- Closes the right end of a sheet-steel battery box and lets its cooling air out.
- Datum: the box's lower rear inside corner, u forwards and v up.
- The box's inside runs from floor v = 0 and rear wall u = 0 to a step at u = 170. There it rises to a shelf at v = 32, which ends at the front panel, u = 233. The floor's inside bends have a 2 mm radius.
- The lid rests on this end. Its inner face is level at v = 110 as far as u = 192, then slopes down at 40 degrees.
- Fan: 50 × 50 × 15 mm, with a 48 mm opening and 3.5 mm holes 40 × 40 mm apart. It blows outwards, above the shelf.
- No finger may reach the blades.
- Someone may lean on the lid.
- The box is welded and then coated.
- 300 a year.

This end is a flat sheet, so the laser makes all of it: outline, grille and holes. It is 2 mm DC01, which welds to the folded sheets round it. Its upper edge follows the lid, level and then sloping at 40 degrees. It supports the lid along the level part and stands just clear of the slope. The two floor corners are rounded to 4 mm to clear the bends.

The fan sits at u = 193, v = 62. There its upper front corner just fits under the slope and its lower edge is 5 mm above the shelf.

The grille is cut into the sheet, which saves a bought guard. Four ring slots, each 3 mm wide, keep fingers out, and a 3 mm cross holds the rings. About 990 mm² stays open. Four 3 mm holes take clinched studs for the fan, so no screw heads stand out on the outside.

The model, in CadQuery:

```python
"""Fan end. From the brief's datum, x = -260 - u (x runs rearwards) and y = v + 38; z runs outwards from the sheet's inner face."""

from math import radians, tan
import cadquery as cq

SHEET, BEND_R = 2, 2
BOX_BACK = -258
BOX_FRONT = -495
BOX_BOTTOM = 36
BOX_TOP = 150
STEP_Y = -432
SHELF_Z = 68
LID_FOLD = 113
LID_SLOPE = 40
LID_GAP = 1.2
FAN_AT, FAN_PITCH, VENT_RADII, VENT_SLOT, VENT_SPOKE = (-453, 100), 40, (7.5, 12.5, 17.5, 22.5), 3, 3
FLOOR_Z = BOX_BOTTOM + SHEET
SHELF_TOP = SHELF_Z + SHEET
LID_FRONT = BOX_FRONT - LID_GAP - SHEET
LID_RIDGE = LID_FRONT + (BOX_TOP - LID_FOLD) / tan(radians(LID_SLOPE))
FAN_STUD_D = 3


def vent():
    """The ring slots of a fan grille, parted by a cross."""
    slots = cq.Sketch()
    for r in reversed(VENT_RADII):
        slots = slots.circle(r + VENT_SLOT / 2).circle(r - VENT_SLOT / 2, mode="s")
    for turn in (0, 90):
        slots = slots.rect(3 * VENT_RADII[-1], VENT_SPOKE, angle=turn, mode="s")
    return slots


def box_end_outline():
    back, step, face, top = BOX_BACK - SHEET, STEP_Y + SHEET, BOX_FRONT + SHEET, BOX_TOP - SHEET
    ridge = LID_RIDGE + SHEET
    return [(back, top), (ridge, top), (face, top - (ridge - face) * tan(radians(LID_SLOPE))), (face, SHELF_TOP), (step, SHELF_TOP),
            (step, FLOOR_Z), (back, FLOOR_Z)]


fan = cq.Workplane("XY", origin=(*FAN_AT, 0))

result = (
    cq.Workplane("XY")
    .polyline(box_end_outline()).close()
    .extrude(SHEET)
    .edges("|Z and <Y").fillet(2 * BEND_R)
    .cut(fan.placeSketch(vent()).extrude(SHEET))
    .cut(fan.rarray(FAN_PITCH, FAN_PITCH, 2, 2).circle(FAN_STUD_D / 2).extrude(SHEET))
)
```
